- Covers the 11 mm slot along the top of a linear axis, and stays still while the carriage travels 356 mm beneath and around it.
- Datum: top surface beside the slot, at mid-length.
- Held down by two magnetic tapes, 3 wide, centred 7.1 either side of the slot's middle.
- Inside the 48 long carriage it must climb over a bridge 18 long and 3.5 high, with at least 1.5 left for a guide over the bridge's middle and 0.5 at its ends, and stay under a ceiling 6.2 high. The passage is 20 wide.
- Clamped at both ends, 236.25 from the middle, by two M3 screws 9 apart.
- Every pass bends it both ways. Chips, smoke and felt wipers rub its top.
- Slack must be taken up when it is fitted.
- 50,000 a year.

The strip has to be springy, rust-resistant and magnetic. Hard-rolled 301 stainless is all three. It is bought as strip with rounded edges, then pierced and sheared to length.

At 16 mm wide it overlaps the slot by 2.5 mm a side and rests on both tapes. To fit inside the carriage, the wave has a radius of 26 mm and 24 degree slopes. It is 47.9 mm long and rises 5.7 mm, which leaves 0.4 mm under the ceiling. At 0.08 mm thick the bending stress is 195,000 x 0.08 / 52.1 = 300 MPa; 0.1 mm would raise it to 374 MPa. The wave is purely elastic, so it moves along with the carriage.

One end has round 3.4 mm holes. The other has slots 4.4 mm long, so the strip can be drawn straight before it is clamped.

The part in build123d (millimetres):

```python
"""Dust strip."""

from math import cos, radians, sin
from build123d import *

LENGTH = 464
END = LENGTH / 2
STRIP_W = 16
STRIP_T = 0.08  # with rounded edges; bent to the wave's radius it bears 300 MPa
WAVE_R, WAVE_ANGLE, WAVE_FLAT = 26, 24, 3  # the strip's wave inside the carriage
CLAMP_L = 8.5
CLAMP_SCREW_GAP = 9
CLAMP_AT = CLAMP_L / 2
STRIP_END = END + CLAMP_L
STRIP_SLOT = 4.4  # takes up the slack
CARRIAGE_X = -102.5
CLEARANCE = {2: 2.4, 3: 3.4, 4: 4.5}


def wave_half_length():
    return (2 * WAVE_R + STRIP_T) * sin(radians(WAVE_ANGLE)) + WAVE_FLAT * cos(radians(WAVE_ANGLE))


def strip_side(start, end, centre):
    """The strip seen from the side, underside on y = 0. The wave is elastic and travels with the carriage."""
    bend = WAVE_R + STRIP_T / 2
    with BuildSketch() as side:
        with BuildLine():
            run = Line((start, STRIP_T / 2), (centre - wave_half_length(), STRIP_T / 2))
            for turn, flat in ((WAVE_ANGLE, WAVE_FLAT), (-2 * WAVE_ANGLE, WAVE_FLAT), (WAVE_ANGLE, end - centre - wave_half_length())):
                arc = JernArc(run @ 1, run % 1, bend, turn)
                run = Line(arc @ 1, arc @ 1 + (arc % 1) * flat)
        trace(line_width=STRIP_T)
    return side.sketch


side = strip_side(-STRIP_END, STRIP_END, CARRIAGE_X)
with BuildPart() as strip:
    with BuildSketch(Plane.XZ):
        add(side)
    extrude(amount=STRIP_W / 2, both=True)
    with BuildSketch():
        with Locations((-END - CLAMP_AT, 0)), GridLocations(0, CLAMP_SCREW_GAP, 1, 2):
            Circle(CLEARANCE[3] / 2)
        with Locations((END + CLAMP_AT, 0)), GridLocations(0, CLAMP_SCREW_GAP, 1, 2):
            SlotOverall(STRIP_SLOT, CLEARANCE[3])
    extrude(amount=STRIP_T, mode=Mode.SUBTRACT)

result = strip.part
```
